A toy robot has a volume key and a power key on its domed crown, and one part should serve for both. Each passes through a 9.4 mm round hole in a 2.2 mm wall. The holes are 20.8 mm left and right of the middle and 1.2 mm ahead of the dome's axis, where the surface slopes away to the side.

Under each hole stands a tactile switch. Its plunger's top is 106.5 mm above the table, about 5 mm below the crown's outer surface, and moves 0.25 mm. The switch has its own return spring. The key must not fall out when the toy is turned over, nor hold its switch down. Small fingers should find it by touch. That makes 200,000 a year.

Two keys at the same distance from the dome's axis see the same slope. One ABS moulding, turned about that axis, therefore fits both holes.

The key is 9 mm across at the crown, which leaves 0.2 mm all round. Its top follows the dome and stands 0.8 mm proud, with a 0.5 mm edge radius, so a finger feels it.

A flange 11.4 mm across is trapped under the wall and keeps the key in. It has 0.35 mm of play below the wall, which tolerances must use up before the wall can press the key onto its switch. Allow 0.1 mm for the key, 0.1 mm for the wall's height above the switch's board and 0.2 mm for the switch. At worst that makes 0.4 mm, which moves the plunger by 0.05 mm of its 0.25 mm and doesn't close the switch.

The body is hollow with 1.4 mm walls, to avoid sink marks on the visible top. A stem in the middle reaches down to the plunger. A solid one would be 3.3 mm thick where it meets the 1.4 mm top, over twice the wall, and would leave a sink mark there after all. The stem is therefore a cross of two ribs, 3.2 mm across and 0.6 mm thick at the plunger. Their draft brings them to 0.7 mm where they meet the top, half its thickness. No spring is needed, because the switch pushes the key back.

The part in CadQuery (millimetres):

```python
"""Small button."""

import math
import cadquery as cq

DRAFT, LONG_DRAFT = 1, 0.6
HEIGHT, SHELL_R, WALL = 115, 51, 2.2
SEAM_Z = 61.5
DOME = [(SHELL_R, SEAM_Z), (50.4, 73), (48, 86.5), (42.3, 97.5), (32, 106.8), (18, 112.6), (0, HEIGHT)]
BUTTON_Y = -1.2
BUTTON_PROUD = 0.8
SMALL_BUTTON_D, SMALL_BUTTON_X = 9, 20.8
BUTTON_WALL, BUTTON_FLANGE = 1.4, 1.2
STEM_W, STEM_T = 3.2, 0.6  # the stem is a cross of two ribs, thin enough not to sink the top
BUTTON_PLAY = 0.35  # over the flange, so that no key can hold its switch down
SWITCH_H = 5
BOARD_T = 1.6
BUTTON_BOARD_Z = 99.9
SWITCH_TOP = BUTTON_BOARD_Z + BOARD_T + SWITCH_H


def slope(angle):
    return math.tan(math.radians(angle))


def rib(length, width, root, tip, draft=LONG_DRAFT):
    """A drafted block on the button's axis, length x width at its tip and larger at its root."""
    more = 2 * abs(tip - root) * slope(draft)
    return (
        cq.Workplane("XY", origin=(SMALL_BUTTON_X, BUTTON_Y, tip))
        .rect(length, width)
        .workplane(offset=root - tip)
        .rect(length + more, width + more)
        .loft(ruled=True)
    )


def profile(points, tangents, inset):
    """Points of the shell's section, inset from the outside."""
    curve = cq.Edge.makeSpline([cq.Vector(*p) for p in points], [cq.Vector(*t) for t in tangents])
    section = []
    for k in range(13):
        p, t = curve.positionAt(k / 12), curve.tangentAt(k / 12)
        section.append((p.x - t.y * inset, p.y + t.x * inset))
    return section


def dome(inset=0.0):
    """The solid form of the helmet."""
    tangents = [(-slope(DRAFT), 1), (-1, 0)]
    points = profile(DOME, tangents, inset)
    points[0], points[-1] = (SHELL_R - inset, SEAM_Z), (0, HEIGHT - inset)
    return (
        cq.Workplane("XZ")
        .spline(points, tangents=tangents)
        .lineTo(0, SEAM_Z)
        .close()
        .revolve(360, (0, 0, 0), (0, 1, 0))
        .rotate((0, 0, 0), (0, 0, 1), 135)
    )


def button_form(grow, draft=0.0):
    """An upright prism on the button's outline, grown all round."""
    bottom, top = HEIGHT - 14, HEIGHT + 3
    r = SMALL_BUTTON_D / 2 + grow
    if draft:
        r -= 6 * slope(draft)
        cone = cq.Solid.makeCone(
            r + (top - bottom) * slope(draft), r, top - bottom, cq.Vector(SMALL_BUTTON_X, BUTTON_Y, bottom)
        )
        return cq.Workplane(obj=cone)
    return cq.Workplane("XY", origin=(SMALL_BUTTON_X, BUTTON_Y, bottom)).circle(r).extrude(top - bottom)


def make_small_button():
    """A hollow key whose top follows the crown, with a flange under the shell and a stem down to its switch."""
    part = (
        button_form(0, DRAFT)
        .intersect(dome(-BUTTON_PROUD))
        .faces(">Z")
        .edges()
        .fillet(0.5)
        .union(button_form(BUTTON_FLANGE).intersect(dome(WALL + BUTTON_PLAY)))
        .cut(dome(WALL + BUTTON_PLAY + BUTTON_FLANGE))
        .cut(button_form(-BUTTON_WALL, DRAFT).intersect(dome(BUTTON_WALL - BUTTON_PROUD)))
    )
    for size in ((STEM_W, STEM_T), (STEM_T, STEM_W)):
        part = part.union(rib(*size, HEIGHT + 1, SWITCH_TOP).intersect(dome()))
    return part


result = make_small_button()
```
